Closes the robot's dirt bin and carries filter and fan; 500,000 a year. x is forward, y left, z up from the floor under the robot's centre.

- Bin: seat z 55.4, inner radius 171, half width 118, front x -75. Posts (-80.2, ±108.2), (-153, -51), (-150, 59). Ahead of x -150, ribs overhead start at z 65.7.
- Filter in its foam: x -143 to -85, y -72 to 38, 11 deep. Its door hinges between y -64 and 30, on 2 mm pins at x -80, z 62.6.
- Fan: axis (-109.3, 82.3), 24 mm eye, 4 l/s free, 600 Pa shut. Its housing hangs at z 44 from (-136, 57), (-88.5, 110).
- Contact plates: z 65.3, x -85, y 68 and 95; screw tabs 5.5 lower, 12.3 rightward.
- Catch: 4.3 mm posts at (-164, ±22) slide 2.5 mm; spring between.
- Dirt door: 3.4 mm hinge rod at x -78.5, z 52.5, y -102.8 to 46.8, held down by the lid.

So much hangs on this lid that I mould it in one piece, in PC-ABS. Two side cores form the holes of the hinge pins.

The plate is 2.6 mm thick. A well for the filter sinks through it to z 47, and its floor has three openings with bars between them. From the filter a duct leads left to the fan's eye. It is 46 mm wide and 6.4 mm high, as much as the ribs overhead leave with a cover on it. At 4 l/s the air runs at 14 m/s there.

Two bosses reach down to z 44 for the fan's housing. Shorter ones carry the contacts' tabs, with ribs under their faces.

The catch's posts slide in guides from z 55.4 to 72. At a friction of 0.3, a push up to 27 mm off centre doesn't jam them (16.6/0.6). At the front a lip hangs to 0.2 mm above the dirt door's rod and keeps it in its seat.

The part in FreeCAD (millimetres):

```python
"""Bin lid."""

import math
import FreeCAD as App
import Part
from FreeCAD import Vector

THIN = 2.0  # small housings and ribs that carry load
DRAFT = 1.0
DEEP_DRAFT = 0.6  # tall hidden walls
COVE = 1.3
THIN_COVE = 0.9
SMALL_PILOT = 1.75
SMALL_CLEAR = 2.7
SMALL_BOSS = 4.6
REAR_R = 172.7  # the robot's rear
SEAM_Z = 65.5  # the joint above the bin
PAD_W = 16
PAD_T = 0.46
PAD_STEP = 5.5
PAD_TAB = 8
BIN_W = 236
BIN_FRONT = -75
BIN_TOP = SEAM_Z - 0.2
BIN_RIM = 1.8
LID_Z = 55.4
LID_T = 2.6
PLENUM_TOP = 63.4
LID_SCREWS = [(-80.2, -108.2), (-80.2, 108.2), (-153, -51), (-150, 59)]
DIRT_DOOR_Y, DIRT_HINGE, DIRT_DOOR_T = (-100, 44), (-78.5, 52.5), 2.2
FILTER, FILTER_T = (-143, -85, -72, 38), 11
FILTER_HINGE = (-80, 62.6)
FOAM_GAP = 2
FAN = (-109.3, 82.3)
FAN_INLET = 24
SCROLL_Z = 42
DUCT_FLOOR = 57
SCROLL_SCREWS = [(-136, 57), (-88.5, 110)]
BIN_PADS_X, BIN_PADS = -85, (68, 95)
RELEASE_X = -164
RELEASE_POSTS = 22


def both(points):
    """The points, and their images on the robot's right."""
    return [(x, side * y) for x, y in points for side in (1, -1)]


def slope(height, draft=DRAFT):
    return height * math.tan(math.radians(draft))


def rect(x0, x1, y0, y1, r=0):
    """The corners as (x, y, radius), counterclockwise."""
    return [(x0, y0, r), (x1, y0, r), (x1, y1, r), (x0, y1, r)]


def section(corners, z, inset=0):
    """The wire through these square corners at height z, moved inward by the inset."""
    points = [Vector(x, y, z) for x, y, _ in corners]
    bends = []
    for i, p in enumerate(points):
        u = (points[i - 1] - p).normalize()
        v = (points[(i + 1) % len(points)] - p).normalize()
        r = corners[i][2]
        r = r - inset if r else 0
        p = p + (u + v) * (inset * v.cross(u).z)
        middle = p + (u + v) * (r * (1 - math.sqrt(0.5)))
        bends.append((p + u * r, middle, p + v * r, r))
    edges = []
    for i, (start, middle, end, r) in enumerate(bends):
        if r:
            edges.append(Part.Arc(start, middle, end).toShape())
        edges.append(Part.LineSegment(end, bends[(i + 1) % len(bends)][0]).toShape())
    return Part.Wire(edges)


def prism(corners, z0, z1, draft=DRAFT):
    """A solid that has the outline at z0, and narrows by the draft toward z1."""
    inset = slope(abs(z1 - z0), draft)
    return Part.makeLoft([section(corners, z0), section(corners, z1, inset)], True, True)


def rod(a, b, d, d_end=None):
    a, b = Vector(*a), Vector(*b)
    way = b - a
    if d_end:
        return Part.makeCone(d / 2, d_end / 2, way.Length, a, way)
    return Part.makeCylinder(d / 2, way.Length, a, way)


def bosses(places, d, root, tip, draft=DRAFT):
    """d is the diameter at the tip."""
    return [rod((*p, root), (*p, tip), d + 2 * slope(abs(tip - root), draft), d) for p in places]


def holes(places, d, z0, z1, draft=0):
    """d is the diameter at z1; with draft the hole widens toward its mouth at z0."""
    return [rod((*p, z0), (*p, z1), d + 2 * slope(abs(z1 - z0), draft), d if draft else None) for p in places]


def pilots(places, d, mouth, floor):
    """Cored holes with a lead-in, for thread-forming screws and pins."""
    way = math.copysign(1, floor - mouth)
    profile = [(0, mouth), (d / 2 + 0.3, mouth), (d / 2, mouth + 0.3 * way), (d / 2, floor), (0, floor), (0, mouth)]
    face = Part.Face(Part.makePolygon([Vector(r, 0, z) for r, z in profile]))
    pilot = face.revolve(Vector(0, 0, 0), Vector(0, 0, 1), 360)
    return [pilot.translated(Vector(*p, 0)) for p in places]


def level(shape, z, x0, x1):
    """The edges at this height that lie between x0 and x1."""
    found = []
    for edge in shape.Edges:
        box = edge.BoundBox
        if abs(box.ZMin - z) < 0.01 and abs(box.ZMax - z) < 0.01 and box.XMin > x0 and box.XMax < x1:
            found.append(edge)
    return found


PAD_SCREW = PAD_W / 2 + PAD_TAB / 2 + 0.3  # from the middle of the pad's face
BIN_R = REAR_R + 0.2
LID_TOP = LID_Z + LID_T


def plenum(grow, corner=0):
    x0, x1, y0, y1 = FILTER
    duct_x, duct_y = FAN[0] + 12.5 + grow, FAN[1] + 14 + grow
    return [
        (x0 - grow, y0 - grow, corner),
        (x1 + grow, y0 - grow, corner),
        (x1 + grow, y1 + grow, corner),
        (duct_x, y1 + grow, 0),
        (duct_x, duct_y, 0),
        (x0 - grow, duct_y, 20 + grow),
    ]


FILTER_LUGS = [(FILTER[2] + 4, FILTER[2] + 8), (FILTER[3] - 8, FILTER[3] - 4)]
RELEASE_PLACES = both([(RELEASE_X, RELEASE_POSTS)])
BIN_PAD_SCREWS = [(BIN_PADS_X, y - PAD_SCREW) for y in BIN_PADS]
FAN_LEAD_HOLES = [(BIN_PADS_X + 5, BIN_PAD_SCREWS[0][1] + k) for k in (0, 6)]
RELEASE_LIP = 72

x0, x1, y0, y1 = FILTER
seat, (x, z) = LID_TOP - FILTER_T, FILTER_HINGE

rear = BIN_R - BIN_RIM - 0.3
lid = Part.makeCone(rear, rear - slope(LID_T), LID_T, Vector(0, 0, LID_Z))
lid = lid.common(prism(rect(-200, BIN_FRONT - 0.2, -BIN_W / 2, BIN_W / 2), LID_Z, LID_TOP))
lid = lid.fuse(prism(plenum(1.8), LID_TOP, PLENUM_TOP)).removeSplitter()
lid = lid.fuse(prism(rect(x0 - 1.8, x1 + 1.8, y0 - 1.8, y1 + 1.8), LID_Z, seat - 1.6)).removeSplitter()
lid = lid.makeFillet(THIN_COVE, level(lid, LID_Z, x0 - 5, x1 + 5) + level(lid, LID_TOP, x0 - 5, x1 + 5))
lid = lid.cut(prism(plenum(0.1, COVE), PLENUM_TOP, DUCT_FLOOR, DEEP_DRAFT)).removeSplitter()
lid = lid.makeFillet(THIN_COVE, level(lid, DUCT_FLOOR, x0 - 5, x1 + 5))
lid = lid.cut(prism(rect(x0 - 0.1, x1 + 0.1, y0 - 0.1, y1 + 0.1, COVE), PLENUM_TOP, seat, DEEP_DRAFT)).removeSplitter()
lid = lid.makeFillet(THIN_COVE, level(lid, seat, x0 - 5, x1 + 5))
ledge, bay = FOAM_GAP + 2.2, (y1 - y0 - 2 * FOAM_GAP - 2.4) / 3
lid = lid.cut([
    Part.makeBox(x1 - x0 - 2 * ledge, bay - 2, 1.6, Vector(x0 + ledge, y0 + ledge + k * bay, seat - 1.6))
    for k in range(3)
])
lid = lid.cut(
    holes([FAN], FAN_INLET, LID_Z, LID_TOP)
    + holes(FAN_LEAD_HOLES, 2.5, LID_Z, LID_TOP)
    + holes(LID_SCREWS, SMALL_CLEAR, LID_Z, LID_TOP)
)

# the filter door's lugs and stop; the dirt door's stop, and the lip that keeps its hinge in
lid = lid.fuse([prism(rect(x - 2.8, x + 2.7, *ys), LID_TOP, BIN_TOP) for ys in FILTER_LUGS]).removeSplitter()
lid = lid.fuse([
    prism(rect(x1 + 1, x - 2, a + 0.2, b - 0.2), LID_TOP, PLENUM_TOP - 0.2) for a, b in FILTER_LUGS
]).removeSplitter()
lid = lid.cut([rod((x, a - 1, z), (x, b + 1, z), 2) for a, b in FILTER_LUGS])
lid = lid.fuse([
    prism(rect(x + 2.55, BIN_FRONT - 0.5, -40, 6), LID_TOP, BIN_TOP),
    prism(rect(BIN_FRONT - 1.5, BIN_FRONT - 0.3, -60, 10), LID_Z, DIRT_HINGE[1] + DIRT_DOOR_T / 2),
    prism(
        rect(DIRT_HINGE[0] - 1.2, DIRT_HINGE[0] + 1.2, DIRT_DOOR_Y[0] - 2.8, DIRT_DOOR_Y[1] + 2.8),
        LID_Z,
        DIRT_HINGE[1] + 1.9,
    ),
]).removeSplitter()

# the fan's bosses, the contact pads' seats, the release's guides
lid = lid.fuse(bosses(SCROLL_SCREWS, SMALL_BOSS, LID_Z + 1, SCROLL_Z + THIN)).removeSplitter()
lid = lid.cut(pilots(SCROLL_SCREWS, SMALL_PILOT, SCROLL_Z + THIN, SCROLL_Z + 9))
lid = lid.fuse([
    prism(rect(BIN_PADS_X - 8, BIN_PADS_X + 2, y + k - 0.8, y + k + 0.8), LID_TOP, BIN_TOP - PAD_T)
    for y in BIN_PADS for k in (-4, 4)
]).removeSplitter()
lid = lid.fuse(bosses(BIN_PAD_SCREWS, SMALL_BOSS, LID_Z + 1, BIN_TOP - PAD_STEP - PAD_T)).removeSplitter()
lid = lid.cut(pilots(BIN_PAD_SCREWS, SMALL_PILOT, BIN_TOP - PAD_STEP - PAD_T, LID_Z))
lid = lid.fuse(bosses(RELEASE_PLACES, 7.2, LID_Z + 1, RELEASE_LIP)).removeSplitter()
lid = lid.makeFillet(THIN_COVE, level(lid, LID_TOP, RELEASE_X - 4.5, RELEASE_X + 4.5))
lid = lid.cut(holes(RELEASE_PLACES, 4.55, RELEASE_LIP, LID_Z, DEEP_DRAFT))
lid = lid.fuse(bosses([(RELEASE_X, 0)], 4.2, LID_Z + 1, LID_TOP + 6)).removeSplitter()

result = lid
Part.show(result)
```
